Please design the piece that joins motor plate and spindle housing in our spin coater, round the shaft coupling. Heights are from the plate's top, on the spindle axis.

- Plate: 10 mm thick, bore 70 mm, of which the motor's spigot fills the lowest 3 mm; four M5 threads on an 82 mm circle.
- Spindle housing: its foot lies at 60 mm, 72 mm across, with a 32 mm bore and four 4.5 mm holes on a 62 mm circle, 45° from the M5 threads. Its lower bearing (32 mm outside) starts at 62 mm and needs support under the outer ring only, outside 27 mm. It presses down with 50 N.
- A 22 mm lock nut hangs from 62 down to 54 mm.
- Coupling: 40 mm across, from 6 to 50 mm. Its two clamp screws, at 11 and 45 mm, lie 14 mm beside the axis and are tightened last.

A wafer 164 mm up pulls sideways with 22 N at 100 Hz; the tower must not resonate there. Other parts on the plate begin 54 mm from the axis. Yearly need: 100.

Two things matter here: the spindle must stand in line with the motor, and the joint must be stiff. The wafer's pull gives only 22 N × 0.164 m = 3.6 N m, so strength does not set the walls. I turn the piece from 6061, with both spigots on one axis, then mill the window and drill the holes.

The lower spigot is 69.97 mm across and 4 mm long, which leaves 3 mm to the motor's spigot in the same bore. The upper one, 31.97 mm across and 2 mm high, centres the spindle housing and carries the bearing's outer ring. Its 27 mm opening lets the lock nut turn free.

The body is 72 mm outside and 44 mm inside. That clears the coupling by 2 mm all round and leaves a 14 mm wall, thick enough for the M4 threads on 62 mm. The 96 mm flange is 8 mm thick.

A 10 × 40 mm window, 14 mm off the axis, lets a key reach both clamp screws once the shafts are in place.

The model, in CadQuery:

```python
"""Coupling housing. The upper spigot centres the spindle housing and holds the lower bearing's outer ring."""

import math
import cadquery as cq

CLEAR = {3: 3.4, 4: 4.5, 5: 5.5, 6: 6.6}  # clearance holes
G18_D = 9.73
G18_PITCH = 0.907
PITCH = {3: 0.5, 4: 0.7, 5: 0.8, 6: 1, G18_D: G18_PITCH, 36: 1.5}
TAP_DRILL = {d: round(d - pitch, 1) for d, pitch in PITCH.items()}
PILOT_PLAY = 0.03  # comes off each spigot
LEAD_IN, EDGE = 0.5, 0.3
MOTOR_SPIGOT_D = 70
COUPLING_L = 44
CLAMP_SCREWS = [(6, 14, z) for z in (5, COUPLING_L - 5)]
BELL_H, BELL_D, BELL_BORE, BELL_FLANGE_D, BELL_CIRCLE, BELL_ROOF, BELL_SPIGOT_H = 60, 72, 44, 96, 82, 6, 4
BELL_WINDOW, BELL_WINDOW_AT, BELL_THREAD = (40, 10), (CLAMP_SCREWS[0][1], 29), (4, 10)
FLANGE_T = 8
HOUSING_CIRCLE = 62
BEARING_D = 32
LOWER_BEARING_Z = 2
ABUTMENT_D = 27


def bolt_circle(d, start=45):
    return [(d / 2 * math.cos(math.radians(start + 90 * k)), d / 2 * math.sin(math.radians(start + 90 * k))) for k in range(4)]


def blind_thread(d, deep):
    """Diameter of the tap drill, diameter and depth of the thread, and depth drilled."""
    return TAP_DRILL[d], d, deep, deep + math.ceil(3 * PITCH[d])


def land(r, low, high, below=0, above=0, slope=1):
    """One diameter of a turned outline, with a chamfer below and above: negative in a bore, and slope times as long as deep."""
    start = [(r - below, low), (r, low + abs(below) * slope)] if below else [(r, low)]
    finish = [(r, high - abs(above) * slope), (r - above, high)] if above else [(r, high)]
    return start + finish


MOTOR_PILOT = (MOTOR_SPIGOT_D - PILOT_PLAY) / 2
BEARING_PILOT = (BEARING_D - PILOT_PLAY) / 2
BELL_TOP = BELL_H + LOWER_BEARING_Z
BELL_OUTSIDE = [*land(MOTOR_PILOT, -BELL_SPIGOT_H, 0, LEAD_IN), *land(BELL_FLANGE_D / 2, 0, FLANGE_T, EDGE, EDGE), *land(BELL_D / 2, FLANGE_T, BELL_H, 0, EDGE),
                *land(BEARING_PILOT, BELL_H, BELL_TOP, 0, EDGE)]
BELL_INSIDE = [*land(BELL_BORE / 2, -BELL_SPIGOT_H, BELL_H - BELL_ROOF, -EDGE), *land(ABUTMENT_D / 2, BELL_H - BELL_ROOF, BELL_TOP)]

# for the key to the coupling's clamp screws
window = cq.Workplane("YZ").center(*BELL_WINDOW_AT).slot2D(*BELL_WINDOW, angle=90).extrude(BELL_D)

housing = (
    cq.Workplane("XZ")
    .polyline([*BELL_OUTSIDE, *reversed(BELL_INSIDE)])
    .close()
    .revolve(360, (0, 0, 0), (0, 1, 0))
    .cut(window)
    .copyWorkplane(cq.Workplane("XY", origin=(0, 0, FLANGE_T)))
    .pushPoints(bolt_circle(BELL_CIRCLE, 0))
    .hole(CLEAR[5])
    .copyWorkplane(cq.Workplane("XY", origin=(0, 0, BELL_H)))
    .pushPoints(bolt_circle(HOUSING_CIRCLE))
    .cboreHole(*blind_thread(*BELL_THREAD))
)

result = housing
```
